As a hoist's drum winds, a sliding gate must keep pace with the rope. This small part links the gate to the drum's empty groove, one turn ahead of the rope.

- The drum is steel, 119 mm in diameter. Its helical groove has a 6 mm lead, a floor 2.8 mm wide at 57.6 mm radius, and flanks at 60 degrees to each other.
- The gate's shoe is acetal. Its face lies 63 mm from the drum's axis and has a blind, reamed hole, 6 mm wide and 16 mm deep, that points at the groove.
- The 4.8 mm rope runs past with its centre 6 mm to one side.
- The side force is up to 40 N, and the drum turns at up to 72 rpm.
- It must be cheap to replace, and wear before the drum does. 80 a year.

Brass is softer than the drum and slides well on steel, so the wear falls on the cheap part. It is turned from C360 bar in one short cycle, the shank first.

The shank is 6.03 mm, a light press in the 6 mm hole. It stands on the hole's floor, and the drum in front keeps it from coming out, so it needs no screw. A small lead at its end starts it in the plastic. The rope passes 6 - 2.4 - 3.0 = 0.6 mm beside it, which rules out a thicker pin.

The nose is a cone with the groove's own 60 degrees, so it meets the flank along a line and not at an edge. It ends 2.4 mm wide, 5.2 mm out from the shoe, and stops 0.2 mm above the groove's floor. About 0.3 mm of play on each flank lets it follow the helix without jamming.

The model, in CadQuery:

```python
"""Groove follower. z = 0 is the shoe's face, 63 mm from the drum's axis, and z points to the drum."""

import math
import cadquery as cq

ROPE_D = 4.8
DRUM_PITCH_D = 120
GATE_Y = (-96, -63)


def bush(outer):
    """Revolves what lies between the axis and a line of (diameter, z) corners."""
    points = [(0, outer[0][1]), *[(d / 2, z) for d, z in outer], (0, outer[-1][1])]
    return cq.Workplane("XZ").polyline(points).close().revolve(360, (0, 0, 0), (0, 1, 0))


GROOVE_ROOT = (DRUM_PITCH_D - ROPE_D) / 2
FOLLOWER_TIP = -GATE_Y[1] - GROOVE_ROOT - 0.2
FOLLOWER_DEPTH = 16  # it stands on the floor of its hole, and the drum keeps it in; the rope passes 0.6 beside it
FOLLOWER_OUTER = [(5, -FOLLOWER_DEPTH), (6.03, 1 - FOLLOWER_DEPTH), (6.03, FOLLOWER_TIP - (6.03 - 2.4) / 2 / math.tan(math.radians(30))), (2.4, FOLLOWER_TIP)]


def make_groove_follower():
    return bush(FOLLOWER_OUTER)


result = make_groove_follower()
```
